In a full-stroke ratchet a toothed arc sweeps past a pawl, which must trail either way, block any reversal, and swing free beyond both ends of the arc.

Datum: pawl pin axis, z = 0 midway between the side plates. Sizes in mm.

- Pin Ø3; plates' inner faces at z = ±3.1.
- Arc: centre 38.53 away along −x; tooth tips at radius 36, roots at 35.55 and, in the first gap, 35.35; root radius 0.38; teeth from z = −3 to 1.4.
- Centring spring: 0.4 wire, anchored 22 from the pin, 12.8° anticlockwise from +x. It gives no torque when the pawl points at the arc's centre.
- Release by finger: the grip's inner face lies 6.3 from the pin on the −y side, with a 7.2 wide slot ahead of the pin. When jammed, the pawl leans about 28° or more.
- Jamming load: an estimated 4.9 kN.
- 6,000 a year.

Reach comes first. The tip ends 3.6 mm from the pin, at 34.93 mm from the arc's centre. That is 0.42 mm too long for the first gap and 0.62 mm for the others, so the pawl can't pass upright and jams as a strut.

The tip is rounded R0.35 to nest in the R0.38 roots. Over 4.4 mm of tooth, 4.9 kN gives 4,900 / (0.7 x 4.4) = 1,590 MPa, so I expect it to bed in slightly. That calls for hardened 42CrMo4. Metal injection moulding makes the stepped shape in one go.

The Ø2.4 mm spring post stands 4.5 mm from the pin, in line with the anchor when the pawl is upright. The release lever is 1.2 mm thick and starts at z = 1.8, so it swings 0.4 mm above the teeth. It is cranked to stand about 5 mm out of the slot when the pawl is jammed on the closing stroke.

The part in FreeCAD (millimetres):

```python
"""Pawl."""

from math import asin, atan2, cos, degrees, dist, radians, sin
import FreeCAD as App
import Part
from FreeCAD import Vector

LINK_T = 6
LEVER_Z = 1.8
PAWL_STEP = 0.6
PAWL_MIDDLE = 7.2
PAWL_TIP, TIP_R, PAWL_HUB, PAWL_POST, POST_D = 3.25, 0.35, 2.2, 4.5, 2.4  # the tip also blocks a squeeze before the tool has reopened
PAWL_BEND, PAWL_TAIL, TAIL_R = (-7.9, -0.7), (-12.4, -4.5), 1.2  # the release lever, which stands out of the grip's slot
PAWL_PULL = 20
PAWL_PIN, PAWL_PLAY = 3, 0.1


def polar(r, angle, centre=(0, 0)):
    return centre[0] + r * cos(radians(angle)), centre[1] + r * sin(radians(angle))


def heading(a, b):
    return degrees(atan2(b[1] - a[1], b[0] - a[0]))


PAWL_HOOK = polar(PAWL_POST, PAWL_PULL - PAWL_MIDDLE)


def outline(circles, z=0):
    """A face at height z whose edge runs anticlockwise on tangents round circles (x, y, r); r < 0 is an inside corner."""
    following = circles[1:] + circles[:1]
    runs = []
    for (*a, ra), (*b, rb) in zip(circles, following):
        out = heading(a, b) + degrees(asin((ra - rb) / dist(a, b))) - 90
        runs.append((out, Vector(*polar(ra, out, a), z), Vector(*polar(rb, out, b), z)))
    edges = []
    for (*centre, r), (out, a, b), (leave, c, _) in zip(following, runs, runs[1:] + runs[:1]):
        turn = (leave - out) % (360 if r > 0 else -360)
        middle = Vector(*polar(r, out + turn / 2, centre), z)
        edges.append(Part.LineSegment(a, b).toShape())
        edges.append(Part.Arc(b, middle, c).toShape())
    return Part.Face(Part.Wire(edges))


pawl = outline(
    [(-PAWL_TIP, 0, TIP_R), (-2.4, -0.9, -0.35), (0, 0, PAWL_HUB), (-2.42, 0.85, -0.35)], -LINK_T / 2
).extrude(Vector(0, 0, LINK_T))
post = Part.makeCylinder(POST_D / 2, LINK_T, Vector(*PAWL_HOOK, -LINK_T / 2))
link = outline(
    [(0, 0, PAWL_HUB), (*PAWL_HOOK, POST_D / 2 + 0.3)], -LINK_T / 2
).extrude(Vector(0, 0, LINK_T / 2 + PAWL_STEP))
lever = outline(
    [(0, 0, PAWL_HUB), (*PAWL_BEND, TAIL_R), (*PAWL_TAIL, TAIL_R), (-6.2, -5, -3)], LEVER_Z
).extrude(Vector(0, 0, LINK_T / 2 - LEVER_Z))
bore = Part.makeCylinder((PAWL_PIN + PAWL_PLAY) / 2, 2 * LINK_T, Vector(0, 0, -LINK_T))

result = pawl.fuse(link).fuse(post).fuse(lever).cut(bore).removeSplitter()
Part.show(result)
```
